This body encloses the pin half of an outdoor 1500 V DC cable connector. Distances run from the joint face toward the cable.

- Receive a nose: barrel 8.0 mm, reaching 22.5; step 9.2 × 4.5 with a ring seal at 2.4. The pattern fixes the mouth at 9.7 × 5 and the bore at 8.1 × 23.
- Catch two opposite sprung arms, 5.2 wide and 11.2 long, at radius 6.6 to 7.7. Hook faces stand at 7.7, hook tops at radius 8.3. Hold 50 N; only a tool reaching in from the sides may free them.
- Hold a contact: 4.0 pin with its tip at 12, coned to 5.3 from 26.6 to 27.7, with 0.3 forward play.
- Anchor its spring sleeve, 7.24 across, from 28.75; tangs spring out to radius 3.84, ending at 32.25.
- Carry an M15 × 1.5 nut seating 13 ahead of a cable seal with a 9.7 × 4 shank, held in its seat by a 10.4 bead.
- −40 to +85 °C, sun, V-0.
- 1,000,000 a year.

The body has to insulate, guide, latch and carry a thread in one piece, so I injection mould it in UV-stabilised PC V-0. Two jaws form the outside, and cores from both ends form the bore.

Each arm gets a channel 5.7 mm wide with its roof at radius 7.8, so an 8.3 hook catches 0.5 mm. The ledge is raked to draw the hook in under a pull. A bridge, 1.05 mm thick at its middle, covers the hook. The pockets on either side open into the window below it, which lets the tool in and lets the jaws form the window.

Behind the bore, a 4.2 mm hole passes the pin, and a cone stops the contact's shoulder. The sleeve's chamber is 7.3 mm with a 0.2 mm ledge, which takes the cable's pull. The ledge can't be moulded soundly: stripping it off the core would stretch the PC by 0.2/3.65 = 5.5%, and walls this stiff bear about 2%. So the core has no ring and the chamber comes out of the mould plain; a recessing tool, let in from the cable end, then cuts the 0.2 mm groove ahead of the ledge, from 29.25 to 32.35. That is one more operation on every body. It is cut dry, because cutting oil can crack PC, and the chips are blown out before the sleeve goes in.

The body is 45.5 mm long, with a 13 mm threaded tail. Blind pockets thin its waist.

The part in build123d (millimetres):

```python
"""Shroud housing."""

from math import copysign, cos, radians, tan
from build123d import *

DRAFT, FACE_DRAFT, LEAD_IN = 1, 0.15, 0.3
CORE_TAPER, GUIDE_TAPER = tan(radians(0.5)), tan(radians(0.25))  # draft of the bores and of the polished contact guide
STEP_D = 9.2
SLEEVE_D, MOUTH_D, MOUTH_L, BORE_D, BORE_L = 12, 9.7, 5, 8.1, 23
FLARE_D, FLARE_L = 10.8, 1.2  # the cone that takes the O-ring; the cones for barrel and arms are as long
PIN_X = 12
PIN_HOLE = 4.2
BODY_R, WAIST_R, FLANGE_R = 9.4, 7.9, 9.5
SHROUD_L = 45.5
SHROUD = dict(length=SHROUD_L, waist=(13, 39.7), blend=1, face_draft=0, recess=39, slot=(41.9, 3.7), pad=(15.4, 7, 17, 0.2),
              pockets=[(2, 3.8, 4.3, 4.7, None), (7.3, 5.6, 5.4, 3, None),
                       *[(14.4 + 6.2 * k, 4.5, 3.8, 4.6, roof) for k, roof in enumerate((6.5, 5.9, 5.9, 6.3))]])
POCKET_R, POCKET_BLEND = 1.3, 0.3
TUBE_R, WEB = 5.2, 3  # closed tube and web inside the coring
RECESS_W, RECESS_FLOOR, RECESS_EDGE = 3.9, 6, 0.25
SLOT_START, SLOT_FLOOR_R, SLOT_R, SLOT_BLEND = 2.2, 7.2, 1.1, 1
PAD_RIB_R = 0.33
ARM_Y = 6.6
HOOK_RAKE = 0.2
WINDOW_X, WINDOW_L, WINDOW_FLOOR, BRIDGE_HALF = SHROUD["pockets"][1][:4]
LEDGE_X = WINDOW_X + HOOK_RAKE  # the ledge is raked like the hook, so a pull draws them together
HOOK_X = LEDGE_X + 0.2
CHANNEL_W = 5.7
CHANNEL_ROOF = 7.8
WINDOW_ROOF = 8.35
CHANNEL_FLARE_W = 7
CHANNEL_FLARE_R = 8.8
THREAD_D, PITCH, THREAD_FLANK, THREAD_TURNS = 15, 1.5, 30, 7
TAIL_GROOVE = (THREAD_D, 13.3, 0.3)
NECK_L, TAIL_L, TAIL_CHAMFER = 4, 13, 0.9
SEAT_D = 10
PIN_L = 31.2
SHOULDER_X = 14.6
SHOULDER_L = 1.1
BARB_BACK = 10.4
PIN_BARB_X = PIN_L - BARB_BACK
PAWL, TANG = (8, -4, 1.6, 9.3), (0.5, 3, 1.5, -6)
RETAINER_AHEAD = PAWL[0] + PAWL[1] * cos(radians(PAWL[3]))
END_PLAY = 0.3  # overtravel that lets the spring sleeve's pawls click in behind the contact's barbs; the contact then lies tugged back on them
GUIDE_D, CHAMBER_D, CHAMBER_L, CABLE_ROOM_D = 5.4, 7.3, 7.6, 9.5
TANG_LEDGE_X, TANG_LEDGE_H = TANG[0] + TANG[1], 0.2  # the groove ahead of the ledge is cut after moulding; the core is plain here
SHROUD_SEAT = PIN_X + PIN_BARB_X - RETAINER_AHEAD
SHROUD_BORE = dict(front=BORE_L, stop=PIN_X + SHOULDER_X - END_PLAY, cone=SHOULDER_L, seat=SHROUD_SEAT, end=SHROUD_L + TAIL_L)


def turned(*points):
    """A solid of revolution about X through (x, radius) points, closed to the axis."""
    with BuildPart() as part:
        with BuildSketch():
            Polygon((points[0][0], 0), *points, (points[-1][0], 0), align=None)
        revolve(axis=Axis.X)
    return part.part


def around(count, start=0):
    return [Rot(X=start + 360 * k / count) for k in range(count)]


def thread_groove(start, crest_d, root_d, flat):
    """The right-handed groove of an outside or inside thread, turn by turn."""
    r, root = crest_d / 2 + copysign(0.05, crest_d - root_d), root_d / 2
    half = flat / 2 + abs(r - root) * tan(radians(THREAD_FLANK))
    with BuildPart() as turn:
        with BuildLine():
            Helix(PITCH, PITCH, root)
        with BuildSketch(Plane.XZ):
            Polygon((root, -flat / 2), (r, -half), (r, half), (root, flat / 2), align=None)
        sweep(is_frenet=True)
    return [Pos(start + k * PITCH) * Rot(170, 90, 0) * turn.part for k in range(THREAD_TURNS)]


def thumb_pads(arc, length, width, ribs, height):
    """Ribs on the waist, trimmed to an oval on the +Y and -Y sides."""
    spots = [arc @ (0.5 + (k - (ribs - 1) / 2) * length / ribs / arc.length) for k in range(ribs)]
    with BuildPart() as part:
        with BuildSketch(), Locations([spot + (0, height - PAD_RIB_R) for spot in spots]):
            Circle(PAD_RIB_R)
        revolve(axis=Axis.X)
        with BuildSketch(Plane.XZ), Locations(((arc @ 0.5).X, 0)):
            Ellipse(length / 2, width / 2)
        extrude(amount=BODY_R, both=True, mode=Mode.INTERSECT)
    return part.part


def pocket(x, width, floor, bottom, corner, blend, roof=2 * BODY_R, core_r=None):
    """The room of one pocket, drafted toward +Z; it may leave a round core standing."""
    with BuildPart() as part:
        with BuildSketch(Plane.XY.offset(bottom)), Locations((x, (floor + roof) / 2)):
            RectangleRounded(width, roof - floor, corner)
        extrude(amount=BODY_R, taper=-DRAFT)
        if blend:
            fillet(faces().sort_by(Axis.Z)[0].edges(), blend)
        if core_r:
            add(turned((x - width, core_r), (x + width, core_r)), mode=Mode.SUBTRACT)
    return part.part


def housing(length, waist, blend, face_draft, recess, slot, pad, pockets):
    """The outside: waist, threaded tail, pads, pockets, flange slots and recesses."""
    end, neck = length + TAIL_L, THREAD_D / 2
    with BuildPart() as part:
        with BuildSketch():
            with BuildLine():
                arc = ThreePointArc((waist[0], BODY_R), (sum(waist) / 2, WAIST_R), (waist[1], BODY_R))
                Polyline(arc @ 1, (length - FACE_DRAFT, FLANGE_R), (length, neck), (end - TAIL_CHAMFER, neck),
                         (end, neck - TAIL_CHAMFER), (end, 0), (0, 0), (0, STEP_D / 2), (face_draft, BODY_R), arc @ 0)
            make_face()
            fillet(vertices().sort_by_distance(arc @ 1)[0], blend)
        revolve(axis=Axis.X)
        with Locations(around(2)):
            add(pocket(0, 2 * recess, -RECESS_W / 2, RECESS_FLOOR, POCKET_R / 3, POCKET_BLEND, RECESS_W / 2), mode=Mode.SUBTRACT)
        fillet(edges(Select.NEW).filter_by(lambda edge: edge.center().X > FACE_DRAFT), RECESS_EDGE)
        for turn in thread_groove(length + NECK_L, *TAIL_GROOVE):
            add(turn, mode=Mode.SUBTRACT)
        add(thumb_pads(arc, *pad))
        with BuildPart(mode=Mode.SUBTRACT):
            for start, width, floor, spine, roof in pockets:
                x = start + width / 2
                add(pocket(x, width, floor, spine, POCKET_R, POCKET_BLEND))
                if roof:
                    add(pocket(x, width - POCKET_R, floor + POCKET_R / 3, WEB / 2, POCKET_R / 3, 0, roof, TUBE_R))
            add(pocket(*slot, SLOT_START, SLOT_START, SLOT_R, SLOT_BLEND, core_r=SLOT_FLOOR_R))
            mirror(about=Plane.XZ)
            mirror(about=Plane.XY)
    return part.part


def cable_bore(front, stop, cone, seat, end):
    """From the pin's hole back: stop, contact guide, retainer chamber with its ledge, and seal seat."""
    chamber, ledge, behind = CHAMBER_D / 2, seat + TANG_LEDGE_X, seat + CHAMBER_L
    return turned((front, PIN_HOLE / 2), (stop, PIN_HOLE / 2),
                  (stop + cone, GUIDE_D / 2), (seat - LEAD_IN, GUIDE_D / 2 + GUIDE_TAPER * (seat - stop)),
                  (seat, GUIDE_D / 2 + LEAD_IN), (seat, chamber), (seat + TANG[0], chamber),
                  (ledge, chamber + TANG_LEDGE_H), (ledge + TANG_LEDGE_H / 2, chamber),
                  (behind, chamber + CORE_TAPER * (behind - ledge)), (behind + FLARE_L, CABLE_ROOM_D / 2),
                  (end - 2 * LEAD_IN, SEAT_D / 2), (end, SEAT_D / 2 + LEAD_IN))


def shroud_mouth():
    """The room for the nose and a channel for each arm, all with lead-ins."""
    with BuildPart() as part:
        with BuildSketch(Plane.XZ.offset(SLEEVE_D / 2)):
            Polygon((0, -CHANNEL_FLARE_W / 2), (FLARE_L, -CHANNEL_W / 2), (FLARE_L, CHANNEL_W / 2), (0, CHANNEL_FLARE_W / 2), align=None)
        extrude(amount=BODY_R)
        add(turned((0, CHANNEL_FLARE_R), (FLARE_L, CHANNEL_ROOF)), mode=Mode.INTERSECT)
        mirror(about=Plane.XZ)
        add(turned((0, FLARE_D / 2), (FLARE_L, MOUTH_D / 2 + CORE_TAPER * (MOUTH_L - FLARE_L)), (MOUTH_L, MOUTH_D / 2),
                   (MOUTH_L + FLARE_L, BORE_D / 2 + CORE_TAPER * (BORE_L - MOUTH_L - FLARE_L)), (BORE_L, BORE_D / 2)))
        with BuildSketch(Plane.YZ.offset(LEDGE_X + LEAD_IN)), GridLocations(SLEEVE_D / 2 + CHANNEL_ROOF, 0, 2, 1):
            Rectangle(CHANNEL_ROOF - SLEEVE_D / 2, CHANNEL_W)
        extrude(amount=-LEDGE_X - LEAD_IN, taper=-DRAFT)
    return part.part


with BuildPart() as part:
    add(housing(**SHROUD))
    add([shroud_mouth(), cable_bore(**SHROUD_BORE)], mode=Mode.SUBTRACT)
    # Windows under the guard bridges: the hooks catch here, and only a tool reaches them
    with BuildSketch():
        Polygon((LEDGE_X, WINDOW_FLOOR), (WINDOW_X + WINDOW_L, WINDOW_FLOOR), (WINDOW_X + WINDOW_L, WINDOW_ROOF),
                (WINDOW_X, WINDOW_ROOF), (LEDGE_X, CHANNEL_ROOF), align=None)
        fillet(vertices().filter_by(lambda v: v.X > HOOK_X or v.Y < ARM_Y), POCKET_R)
        mirror(about=Plane.XZ)
    extrude(amount=BRIDGE_HALF + 2 * POCKET_BLEND, both=True, mode=Mode.SUBTRACT)

result = part.part
```
